Inside a small motor, four winding ends must be joined to four leads. This part makes those joins. Origin on the motor's axis, y toward the leads, z rearward from the supports.

Each winding end is wrapped round the foot of a terminal pin, between z -1.1 and -0.6. The pins, 0.6 mm thick, reach up to z 0.9 and stand at A1 (9.79, 11.21), B1 (11.21, 9.79), A2 (-11.21, 9.79) and B2 (-9.79, 11.21). The leads come in along y from beneath, at x = 1.5, 0.5, -0.5 and -1.5 for A1, A2, B1 and B2, with stripped ends 0.38 mm thick. Support is on plastic flanges at radii 10.1 to 10.8 and 14.6 to 15.3, above the coils.

Keep outside radius 9.5, where the rotor passes, and inside 16.3, the cap's wall; a clip starts at y 16.5. An insulated cover lies at z 1.07. Each circuit carries 0.3 A from a 24 V chopper. An operator solders by hand, from the rear only, and must see every joint. 50,000 a year.

Eight hand-soldered joints, all visible from one side, suit a small printed board of FR4 with plated holes. At 0.6 mm thick with its copper, it leaves 0.47 mm under the cover for solder, but only 0.17 mm over the pins' tips. Joints and trimmed strands must therefore stand no more than 0.4 mm above the board.

The board hides the four wraps on the pins from eye and iron. They are therefore soldered first, from the rear, before the board goes on, which makes twelve joints by hand in all. The pins' upper ends are kept free of lumps, as the board's holes leave only 0.1 mm round them.

Its outline is an arc from radius 10.4 to 16 mm, 110° wide. That spans all four pins, rests on both rings of flanges and leaves 0.3 mm to the cap's wall. The corners are rounded to 0.8 mm.

The pins' holes are 0.8 mm, so the board drops over all four at once. The leads' holes are 0.6 mm for the 0.38 mm strands, which turn up through them from below.

In one row at the leads' 1 mm pitch, only 0.4 mm would separate those holes. They are staggered in two rows, at y 13 and 14.6, with at least 0.7 mm between edges, which leaves more room for pads and a hand iron.

Plated holes alone join nothing. Four copper tracks, 0.3 mm wide, each join a pin's hole to the lead's hole of the same name. All fit on the rear face without crossing, as B1's track runs between the two rows and A2's runs inside the inner row. Each hole has a pad there that reaches 0.2 mm past its edge, and at least 0.24 mm is left between the copper of one lead and the next. Solder resist covers the tracks and leaves the pads bare.

The part in OpenSCAD (millimetres):

```openscad
// Connection board.

$fn = 96;

BODY_D = 36;
PIN_R = 14.85;
PIN_PITCH = 2;
PIN_SLOTS = [45, 135];  // starts and finishes of the phases
BOARD_T = 0.6;
BOARD_INNER = 10.4;
BOARD_OUTER = 16;
BOARD_SPAN = 110;
BOARD_CORNER_R = 0.8;
PIN_HOLE = 0.8;
LEAD_HOLE = 0.6;  // the winding ends are soldered to the pins before the board drops over them
LEAD_HOLES = [[1.5, 14.6], [0.65, 13], [-0.65, 13], [-1.5, 14.6]];  // A1, A2, B1, B2
COPPER_T = 0.035;  // the board's thickness includes the copper
TRACK_WIDTH = 0.3;
PAD_RING = 0.2;
TRACK_BENDS = [[], [[0, 12]], [[8, 10.2], [0, 14.35]], []];  // on the way from pin to lead
eps = 0.01;

function polar(r, angle) = [r * cos(angle), r * sin(angle)];

function turned(x, y, angle) =
    [x * cos(angle) - y * sin(angle), x * sin(angle) + y * cos(angle)];

// A1, A2, B1, B2
PIN_PLACES = [
    for (side = [1, -1], slot = PIN_SLOTS) turned(PIN_R, side * PIN_PITCH / 2, slot)
];

module board_outline() {
    offset(r = BOARD_CORNER_R) offset(delta = -BOARD_CORNER_R)
        intersection() {
            difference() {
                circle(BOARD_OUTER, $fn = 360);
                circle(BOARD_INNER, $fn = 360);
            }
            polygon([
                [0, 0],
                polar(BODY_D, 90 - BOARD_SPAN / 2),
                polar(BODY_D, 90 + BOARD_SPAN / 2)
            ]);
        }
}

module at(places) {
    for (p = places) translate(p) children();
}

module track(points) {
    for (i = [0 : len(points) - 2])
        hull() at([points[i], points[i + 1]]) circle(d = TRACK_WIDTH);
}

// pads and tracks; the plating in the holes is left undrawn
module copper() {
    at(PIN_PLACES) circle(PIN_HOLE / 2 + PAD_RING);
    at(LEAD_HOLES) circle(LEAD_HOLE / 2 + PAD_RING);
    for (i = [0 : len(TRACK_BENDS) - 1])
        track(concat([PIN_PLACES[i]], TRACK_BENDS[i], [LEAD_HOLES[i]]));
}

difference() {
    union() {
        linear_extrude(BOARD_T - COPPER_T) board_outline();
        translate([0, 0, BOARD_T - COPPER_T - eps])
            linear_extrude(COPPER_T + eps) copper();
    }
    translate([0, 0, -eps])
        linear_extrude(BOARD_T + 2 * eps) {
            at(PIN_PLACES) circle(d = PIN_HOLE);
            at(LEAD_HOLES) circle(d = LEAD_HOLE);
        }
}
```
